This ring keeps water jets out of an outdoor electrical housing, which is opened only for service.

- It lies in a groove that runs through (±58, 27.6), (±60, 68), (±81.5, 86), (±84, 165), (±70, 250), (±48, 283), in mm from the bottom centre, with rounded corners.
- The groove is 3.5 wide at the top of the housing, growing evenly to 4.1 at the bottom.
- Its floor isn't flat: it leans by 7.7° between heights 50 and 260 and is upright beyond.
- A tongue, 2.3 to 2.9 wide, presses into the groove. Closed, it stops 2.7 from the floor.
- Five bolts close the joint; the ring may take 400 N in all.
- It must stay in the groove while the housing is handled upside down.
- −25 to +50 °C. Yearly need: 20,000.

With only 400 N round some 740 mm of joint, solid rubber is too stiff, so I choose closed-cell polyurethane foam. Closed cells keep water from soaking through.

The free thickness is 4 mm. In the 2.7 mm gap it is squeezed by 1.3 / 4 = 33%, enough to follow moulding errors without crushing the foam flat. The closing force, estimated at 225 N, is still to be tested.

The section is 0.2 wider than the groove on each side, so the ring grips the walls and needs no glue. It widens toward the bottom as the groove does.

I foam it in a closed mould, to the leaning and upright shape of the groove. A ring cut from sheet would use only about 7% of its 171 × 262 blank, and joined strip would put a seam in the seal. Flash must stay off the two faces that seal.

The part in CadQuery (millimetres):

```python
"""Lid gasket. At its free size: wider than its groove, which holds it, and squeezed by a third between the groove's floor and the tongue."""

import math
import cadquery as cq

DEPTH = 122
SEAM_LOW, SEAM_HIGH = (50, 65), (260, 36.5)  # (Y, Z) where the slanting seam turns upright
SLANT = (SEAM_LOW[1] - SEAM_HIGH[1]) / (SEAM_HIGH[0] - SEAM_LOW[0])
DRAFT = 0.6
PLAY = 0.2
TAPER = math.tan(math.radians(DRAFT))
FLANGE_BACK = 2.3
SEAL_Y = 27.6
SEAL = [(58, SEAL_Y, 14), (60, 68, 14), (81.5, 86, 16), (84, 165, 300), (70, 250, 80), (48, 283, 30)]
GROOVE = 1.7
GASKET_T = 4
SQUEEZE = 1.3
GASKET_FRONT = FLANGE_BACK - SQUEEZE / 2


def seam(y):
    """Depth Z of the seam at height y; the groove's floor follows it, FLANGE_BACK behind."""
    return SEAM_LOW[1] - SLANT * (min(max(y, SEAM_LOW[0]), SEAM_HIGH[0]) - SEAM_LOW[0])


def across(*profile):
    """A (Y, Z) profile, drawn out right across the housing."""
    return cq.Workplane("YZ").polyline(profile).close().extrude(160, both=True)


def outline(corners, grow):
    """A symmetric outline from its right half, (X, Y, radius) from the bottom up."""
    points = [(x, y, 0) for x, y, r in corners] + [(-x, y, 0) for x, y, r in corners[::-1]]
    face = cq.Face.makeFromWires(cq.Wire.makePolygon([cq.Vector(*p) for p in points], close=True))
    for x, y, r in corners:
        pair = [v for v in face.Vertices() if math.hypot(abs(v.X) - x, v.Y - y) < 1e-4]
        face = face.fillet2D(r, pair)
    return cq.Workplane("XY").newObject([face.outerWire()]).toPending().offset2D(grow)


def drafted(profile, wide, narrow, angle=DRAFT):
    """An outline drawn out from depth wide, where it is true to size, to depth narrow."""
    return profile.extrude(narrow - wide, taper=angle).translate((0, 0, wide))


def band(half):
    """A wall along the seal's path that thickens toward the back."""
    front, back = SEAM_HIGH[1] - 0.5, DEPTH
    outer = drafted(outline(SEAL, half + TAPER * (back - front)), back, front)
    return outer.cut(drafted(outline(SEAL, -half), front, back))


heights = (-60, SEAM_LOW[0], SEAM_HIGH[0], 360)
layer = across(
    *[(y, seam(y) + GASKET_FRONT) for y in heights],
    *[(y, seam(y) + GASKET_FRONT + GASKET_T) for y in heights[::-1]],
)

result = band(GROOVE + PLAY).intersect(layer)
```
